At each end of a 90 mm 6061 tube that crosses a small manned multicopter, a removable rotor arm is screwed on, and this part is the seat for it. Take the tube's axis as datum. The arm's fitting stands on four 20 mm bosses with M8 screws on a 156 mm circle, at top, bottom and both sides. Peak thrust bends the joint with 0.74 kN m in the upright plane. Behind the top and bottom screws, 8 mm ribs welded along the tube meet the part's back from 50 to 89 mm off the axis, with a notch 10 mm wide and 8 mm deep behind each screw for the tap. The arm comes off often for transport, in all weathers. Yearly need: 200.

The moment puts 740 / 0.156 = 4.7 kN on the top and bottom screws. I cut the flange from 15 mm 6061-T6 plate by laser, since it is a flat outline that must weld to a 6061 tube.

Material is needed only round the tube and at the screws, so the shape is a 108 mm ring with four lugs, each 28 mm wide. That leaves 4 mm round each 20 mm boss. Alone, a lug would see 4.7 kN x 24 mm at the ring's edge, where it is 35 mm wide: 86 MPa, close to the 110 MPa at which welded 6061 yields. The ribs behind the top and bottom lugs take that load into the tube. Roots of 20 mm radius ease the corners.

The bore is 90.4 mm, to slip over the tube. The screw holes run through all 15 mm and are tapped after welding, so heat can't distort their threads. In bare 6061, an arm that comes off often and in the wet would wear those threads out or seize its screws, so each hole gets a stainless wire insert, M8 x 12. For it the hole is drilled to 8.4 mm and tapped, and that 9.6 mm tap, the size at which the holes are drawn, still clears the ribs' 10 mm notches.

CAD program (OpenSCAD, mm):

```openscad
// Spar flange.

$fn = 192;

SPAR_D = 90;
LUG_R = 78;
LUG_W = 28;
FLANGE_T = 15;
INSERT_TAP_D = 9.6;  // outside of the thread for an M8 x 12 stainless wire insert; drilled to 8.4 and tapped after welding
SPAR_RING_D = 108;
SPAR_RING_ROOT = 20;
eps = 0.01;

// A disc with four lugs, the flange's outline.
module lugged(diameter, width, root = 10) {
    offset(r = -root) offset(delta = root) {
        circle(d = diameter);
        for (turn = [0, 90])
            rotate(turn)
                hull()
                    for (x = [-LUG_R, LUG_R])
                        translate([x, 0]) circle(d = width);
    }
}

difference() {
    linear_extrude(FLANGE_T)
        lugged(SPAR_RING_D, LUG_W, SPAR_RING_ROOT);
    translate([0, 0, -eps])
        cylinder(r = SPAR_D / 2 + 0.2, h = FLANGE_T + 2 * eps);
    for (a = [0:90:270])
        rotate(a)
            translate([LUG_R, 0, -eps])
                cylinder(d = INSERT_TAP_D, h = FLANGE_T + 2 * eps);
}
```
